- Upper half of a home robot's ball head, through which a tilting camera face looks out.
- Datum: ball centre, x to the robot's left, y rearward, z up, mm; angles from the horizontal.
- The face is a ball of radius 42, 42 wide, tilting 10° down to 35° up about x. At all tilts it covers 13° below to 72° above.
- Its openings lie within 13.5 of the mid-plane. With the face 10° down, a card flap 22 wide must be clear up to 61°.
- Lower bowl: radius 45, rim at z 0, centring ribs out to 42.85. In front it is notched by a cone of 25° half angle about a line 8° up.
- The bowl's screw seats: (±27.5, −23) and (0, 34.5), at z 12.
- Speaker 28 × 5, facing the robot's right.
- A hand leans on top with 100 N. 50,000 a year.

The shell continues the bowl's 45 mm ball and carries a hand on top, so that the moving face need not. I mould it in ABS, 2 mm thick, which leaves 1 mm to the face. A closed ball would dent by about 0.41 × 100 × 44 / (2200 × 2²) = 0.2 mm; the slot weakens it, so this is to be tested.

The slot is 31 wide outside and 27.4 at its throat, which just shows openings that reach 13.5 to each side. It runs from 12° below to 71° above, inside what the face always covers. A bevel opens the view, and a 0.5 mm land avoids a knife edge. A chin closes the slot below the equator and fills the bowl's notch.

The speaker lies on a flat seat in the wall, behind 61 holes of 1.2 mm. All of them run along x, so one side core forms them. Three cored bosses take screws from below and leave the outside clean.

The model, in build123d:

```python
"""Head shell."""

import functools
from math import cos, radians, sin, sqrt, tan
from build123d import *

WALL = 2  # outer shells
DRAFT = 1.5  # degrees, outer walls
PIN_DRAFT = 0.6  # degrees, bosses, ribs and cored holes
SEAM = 0.15  # between neighbouring shells
PILOT_D, PILOT_DEPTH = 1.6, 5.4
BOSS_D = 4.4
HEAD_R = 45
SLOT_W, SLOT_THROAT = 31, 27.6
SLOT_LAND = 0.5  # under the bevel, so that it leaves no knife edge
SLOT_LOW, SLOT_HIGH = 8, 51  # latitudes of the centres of its round ends
CHIN_ANGLE = 24.8  # about the slot's lower centre
GRILLE_Y, GRILLE_Z, GRILLE_PITCH, GRILLE_RINGS, GRILLE_HOLE = -2, 12.5, 2.5, 4, 1.2
SHELL_SCREWS, SHELL_SCREW_Z = [(-27.5, -23), (27.5, -23), (0, 34.5)], 12
SPEAKER_D = 28
SPEAKER_LATITUDE, SPEAKER_SEAT = 20, 41.3
FAR = 200
SPEAKER_FACE = Plane((0, 0, 0), (0, -1, 0), (-cos(radians(SPEAKER_LATITUDE)), 0, sin(radians(SPEAKER_LATITUDE)))).offset(SPEAKER_SEAT)


def lean(height, angle=DRAFT):
    return abs(height) * tan(radians(angle))


def post(d, start, end, draft=PIN_DRAFT):
    """A boss or core pin along z: d across at start, and wider by its draft toward end."""
    plane = Plane((0, 0, start), z_dir=(0, 0, end - start))
    if not draft:
        return Solid.make_cylinder(d / 2, abs(end - start), plane)
    return Solid.make_cone(d / 2, d / 2 + lean(end - start, draft), abs(end - start), plane)


def span(x=(-FAR, FAR), y=(-FAR, FAR), z=(-FAR, FAR)):
    """All that lies between these limits."""
    return Solid.make_box(x[1] - x[0], y[1] - y[0], z[1] - z[0], Plane((x[0], y[0], z[0])))


def ball(radius, height=0, pole=(0, 0, 1), seam=(0, 1, 0)):
    return Solid.make_sphere(radius, Plane((0, 0, height), seam, pole))


def pilot(mouth, end):
    """A screw's pilot: as deep as the screw needs, or on to end, where that cores the boss out."""
    depth = max(abs(end - mouth), PILOT_DEPTH)
    return post(PILOT_D + lean(PILOT_DEPTH, PIN_DRAFT), mouth, mouth + (depth if end > mouth else -depth), -PIN_DRAFT)


def both_sides(half):
    """A closed outline from the points of its +x half."""
    return [*half, *[(-x, y) for x, y in reversed(half)]]


def ray(latitude):
    """From the ball's centre, forward and up."""
    return Vector(0, -cos(radians(latitude)), sin(radians(latitude)))


def chin_cone(angle=CHIN_ANGLE, reach=HEAD_R + 1):
    return Solid.make_cone(0, lean(reach, angle), reach, Plane((0, 0, 0), (0, 0, 1), ray(SLOT_LOW)))


@functools.cache
def slot_body():
    """The bevelled slot for the face: its section swung about the tilt axis, with round ends."""
    outer, inner = [(w / 2, sqrt(r * r - w * w / 4)) for w, r in ((SLOT_W, HEAD_R), (SLOT_THROAT, HEAD_R - WALL + SLOT_LAND))]
    bevel = (outer[0] - inner[0]) / (outer[1] - inner[1])
    edge = [(inner[0] - lean(WALL, SLOT_LOW + DRAFT), inner[1] - WALL), inner, (inner[0] + bevel * (HEAD_R + 1 - inner[1]), HEAD_R + 1)]
    planes = [Plane((0, 0, 0), (1, 0, 0), ray(latitude - 90)) for latitude in (SLOT_LOW, SLOT_HIGH)]
    with BuildPart() as slot:
        with BuildSketch(planes[0]):
            Polygon(*both_sides(edge), align=None)
        revolve(axis=-Axis.X, revolution_arc=SLOT_HIGH - SLOT_LOW)
        for plane, way in zip(planes, (-1, 1)):
            with BuildSketch(plane):
                Polygon((0, edge[0][1]), *edge, (0, edge[-1][1]), align=None)
            revolve(axis=Axis((0, 0, 0), plane.y_dir * way), revolution_arc=180)
    return slot.part


def speaker_pocket():
    """A flat seat in the wall, run out toward the rim so that it draws."""
    with BuildPart() as pocket:
        with BuildSketch(SPEAKER_FACE) as seat:
            Circle(SPEAKER_D / 2 + SEAM)
        extrude(amount=-WALL)
        add(Solid.extrude(seat.sketch.face(), Vector(-lean(SPEAKER_D, 1), 0, -SPEAKER_D)))
    return pocket.part


def grille_pins():
    with BuildPart() as pins:
        with BuildSketch(Plane.YZ.offset(-HEAD_R - 1)):
            with Locations((GRILLE_Y, GRILLE_Z)):
                Circle(GRILLE_HOLE / 2)
                for ring in range(1, GRILLE_RINGS + 1):
                    with PolarLocations(ring * GRILLE_PITCH, 6 * ring, 90):
                        Circle(GRILLE_HOLE / 2)
        extrude(amount=HEAD_R / 3)
    return pins.part


@functools.cache
def make_head_shell():
    with BuildPart() as bosses:
        with Locations(*SHELL_SCREWS):
            add(post(BOSS_D, SHELL_SCREW_Z, HEAD_R))
        add(ball(HEAD_R - WALL / 2), mode=Mode.INTERSECT)
    with BuildPart() as shell:
        add(ball(HEAD_R))
        add(ball(HEAD_R - WALL), mode=Mode.SUBTRACT)
        add(span(z=(-FAR, 0)).cut(chin_cone()), mode=Mode.SUBTRACT)
        add(slot_body(), mode=Mode.SUBTRACT)
        add(speaker_pocket(), mode=Mode.SUBTRACT)
        add(grille_pins(), mode=Mode.SUBTRACT)
        add(bosses.part)
        for x, y in SHELL_SCREWS:
            with Locations((x, y)):
                add(pilot(SHELL_SCREW_Z, sqrt((HEAD_R - WALL) ** 2 - x * x - y * y) - 1.5), mode=Mode.SUBTRACT)
    return shell.part


result = make_head_shell()
```
